- Guides the moving steel core of a breaker's trip coil, carries the coil, and insulates the two from each other.
- Datum: underside of the steel yoke (y = 0, up), on the coil's axis.
- The yoke is 0.8 mm thick there, with a 7.2 mm hole. The part goes in from below.
- The coil has a bore of 7.4 mm.
- The moving core is 4.7 mm in diameter and 11.4 mm long. It rests with its lower end at y −1.2 and jumps up 3.9 mm.
- A fixed core closes the top. Its knurled plug, 5.15 mm in diameter, fills the bore from y 15.5 to 17.7, under a 6.8 mm shoulder, and must stay put when struck.
- A rib of the case lies at y −2.3.
- The coil runs hot under overload, so the material must be flame-retardant. Yearly need: 500,000.

Between a 4.7 mm core and a 7.4 mm coil there is little more than 1 mm for the wall, and it must keep its shape when hot. PBT-GF30 V0 does that and moulds well in thin walls.

The part is a plain round tube with a closed foot, so one core pin forms the whole bore. Inside and outside taper by 0.5° for release. The bore is 4.82 mm at the foot, which leaves the core 0.12 mm, and widens upward. The last 2.5 mm are straight, at 5.11 mm, so the knurled plug bites evenly.

The outside is 7.1 mm at the yoke and 6.8 mm at the top, so coil and yoke go over it easily. The wall runs from about 1.1 mm down to 0.8 mm.

A flange 8.4 mm across bears on the yoke from below. The foot's 1.0 mm floor is the moving core's rest, and its underside at y −2.2 just clears the rib.

The model, in FreeCAD:

```python
"""Bobbin. It stands along Z: the brief's y is Z here, with 0 at the yoke's underside."""

from math import radians, tan
import FreeCAD as App
import Part
from FreeCAD import Vector

BOBBIN_D = 7.1
BOBBIN_L = 17.7
PLUG_D = 5.15
CORE_TAIL = 1.2
PLUG_Y = BOBBIN_L - 2.5
BOBBIN_FOOT = CORE_TAIL + 1


def turned(section):
    points = [Vector(x, 0, z) for x, z in section]
    face = Part.Face(Part.makePolygon(points + points[:1]))
    return face.revolve(Vector(0, 0, 0), Vector(0, 0, 1), 360)


# Closed at the foot, where the moving core rests
lean = tan(radians(0.5))

result = turned([
    (0, -BOBBIN_FOOT),
    (4.2, -BOBBIN_FOOT),
    (4.2, 0),
    (BOBBIN_D / 2, 0),
    (BOBBIN_D / 2 - BOBBIN_L * lean, BOBBIN_L),
    (PLUG_D / 2 - 0.02, BOBBIN_L),
    (PLUG_D / 2 - 0.02, PLUG_Y),
    (PLUG_D / 2 - 0.02 - (PLUG_Y + CORE_TAIL) * lean, -CORE_TAIL),
    (0, -CORE_TAIL),
])
Part.show(result)
```
